This is the upper wall of an immersed centrifugal pump at 1 bar. Heights are from its joint face, radii from the shaft, angles anticlockwise from above. The casing below has a spiral waterway: half circles of 55 mm radius centred at x −3 (0 to 180°) and 63 mm centred at x 5 (180 to 360°), leading to an outlet at radius 80, 30°. There an upright G3/4 pipe ends 6.4 mm up, on a washer 18 x 24 mm, 2.4 mm thick when squeezed. The casing takes its fixings from this part. A 12 mm shaft passes through a seal ring of 26 mm diameter, 5.5 mm long, starting 11 mm up. A column with an 84 mm bore stands 16 mm up, with fixings at radius 51, 67.5° and every 90° on; the pump must be centred in it, and leakage past the seal must drain. Opposite the outlet, the tank leaves 78 mm from the axis. 4,000 a year.

One bar on about 11,900 mm² of waterway lifts this cover with 1.2 kN. Nine screws share it, about 130 N each, in bosses 12 mm high close round the waterway, so the gasket stays pressed between them. Two dowel holes locate the casing.

A 4 mm plate alone would bow, so eight ribs run out from the seal's housing. Their inner parts rise to 19 mm, 3 mm into the column, and centre the pump there within about 0.1 mm. Four hollow posts, 16 mm high, meet the column and take its screws from below. Between the posts the joint is open, and leakage drains into the tank.

The outlet is a G3/4 socket with a plain floor for the washer. Glass-filled polypropylene keeps the seal's bore and the joint face in shape under water. It is moulded in a straight pull, with a core that unscrews from the socket.

The part in CadQuery (millimetres):

```python
"""Pump cover."""

from math import cos, radians, sin
import cadquery as cq

WALL = 3  # of the large mouldings
COVER_Z, COVER_T, POST_R, POST_H, POST_ANGLE = 82, 4, 51, 16, 67.5
COLUMN_R = 45
IMPELLER_Z = COVER_Z - 2
IMPELLER_R = 50
CASING_RIM = 11
RISER_R, RISER_ANGLE = 80, 30  # the outlet, in the casing's own frame
CASING_SCREWS = [(34, 53), (-15, 62), (-60, 29), (-58, -32), (-12, -70), (45, -59), (74, -19), (85, 25), (75, 59)]
DOWELS, DOWEL_D = [(10, 61), (-38, -56)], 4
SEAL_L = 13
SEAT_D = 26
SEAT_L = 5.5
PIPE = 26.44
PIPE_L = 11
PIPE_BORE = 20
PIPE_CORE, PIPE_SEAT = 24.1, 1.5  # the plain seat under each inside thread
PIPE_GAP = 2.4


def polar(r, angle):
    return r * cos(radians(angle)), r * sin(radians(angle))


POSTS = [polar(POST_R, POST_ANGLE + 90 * k) for k in range(4)]


def turned(*outline):
    """A solid of revolution about Z, from (radius, z) corners."""
    return cq.Workplane("XZ").polyline(outline).close().revolve(360, (0, 0, 0), (0, 1, 0))


def cone(bottom, top, high):
    """A cone standing on z = 0, from its two radii."""
    return turned((0, 0), (bottom, 0), (top, high), (0, high))


def pilot(screw, deep):
    """The cored hole for a tapping screw, upward from z = 0."""
    r = round(0.4 * screw + 0.05, 2)
    return cone(r, r - deep / 100, deep)


def pipe_socket(deep, seat=PIPE_SEAT):
    """The outline of a G3/4 socket, from its mouth to its floor at z = 0."""
    return [(PIPE / 2, deep), (PIPE / 2, seat), (PIPE_CORE / 2, seat), (PIPE_CORE / 2, 0)]


def placed(tool, points):
    """Copies of a tool at each of the points."""
    return cq.Workplane("XY").pushPoints(points).eachpoint(lambda loc: tool.val().moved(loc))


def volute(grow):
    """The waterway, widened by grow: a spiral of two half circles, and a cone from the tongue to the riser."""
    x, y = polar(RISER_R, RISER_ANGLE)
    tongue, across, mouth, r = IMPELLER_R + 2, IMPELLER_R + 8, IMPELLER_R + 18, PIPE_BORE / 2
    spiral = (
        cq.Workplane("XY")
        .moveTo(tongue + grow, 0)
        .threePointArc(((tongue - across) / 2, (tongue + across) / 2 + grow), (-across - grow, 0))
        .threePointArc(((mouth - across) / 2, -(mouth + across) / 2 - grow), (mouth + grow, 0))
        .close()
    )
    riser = (
        cq.Workplane("XY")
        .moveTo(tongue - grow, 0)
        .lineTo(mouth + grow, 0)
        .lineTo(x + r + grow, y)
        .threePointArc((x, y + r + grow), (x - r - grow, y))
        .close()
    )
    return cq.Sketch().face(spiral.val()).face(riser.val())


def casing_rim():
    return volute(CASING_RIM).push(CASING_SCREWS + DOWELS).circle(7).reset().clean()


seat = IMPELLER_Z + SEAL_L - COVER_Z
cover = cq.Workplane("XY").placeSketch(casing_rim()).extrude(COVER_T, taper=1)

for reach, high, thick in ((POST_R + 6, POST_H - 5, 2.4), (COLUMN_R - WALL + 0.15, POST_H + 3, 2.8)):  # ribs; the tall ones centre it in the column, within 0.05
    for k in range(4):
        rib = (
            cq.Workplane("XY", origin=(0, 0, COVER_T))
            .rect(2 * reach, thick)
            .extrude(high - COVER_T, taper=1)
            .rotate((0, 0, 0), (0, 0, 1), 22.5 + 45 * k)
        )
        cover = cover.union(rib)

cover = cover.union(cone(SEAT_D / 2 + 4.2, SEAT_D / 2 + WALL, seat + SEAT_L + WALL))
cover = cover.cut(
    turned(
        (0, 0),
        (SEAT_D / 2 + 1.2, 0),
        (SEAT_D / 2 + 0.7, seat - 1.5),
        (SEAT_D / 2, seat),
        (SEAT_D / 2, seat + SEAT_L),
        (8, seat + SEAT_L),
        (7.8, 30),
        (0, 30),
    )
)

# hollow posts, screwed to the column from below; it drains between them
cover = cover.union(placed(cone(7.2, 6.9, POST_H), POSTS))
hollow = turned(
    (0, 0), (4.6, 0), (4.3, POST_H - WALL), (4.6 / 2, POST_H - WALL), (4.6 / 2, POST_H), (0, POST_H)
)
cover = cover.cut(placed(hollow, POSTS))

# G3/4 outlet
outlet = (*polar(RISER_R, RISER_ANGLE), COVER_T)
cover = cover.union(cone(PIPE / 2 + WALL + 0.3, PIPE / 2 + WALL, PIPE_GAP + PIPE_L).translate(outlet))
cover = cover.cut(
    turned((0, 30), *pipe_socket(30), (9, 0), (9.2, -COVER_T), (0, -COVER_T)).translate(outlet)
)

cover = cover.union(placed(cone(4.4, 4.2, 12), CASING_SCREWS))
cover = cover.cut(placed(pilot(3.5, 12), CASING_SCREWS))
cover = cover.cut(cq.Workplane("XY").pushPoints(DOWELS).circle(DOWEL_D / 2 + 0.05).extrude(COVER_T))

result = cover
```
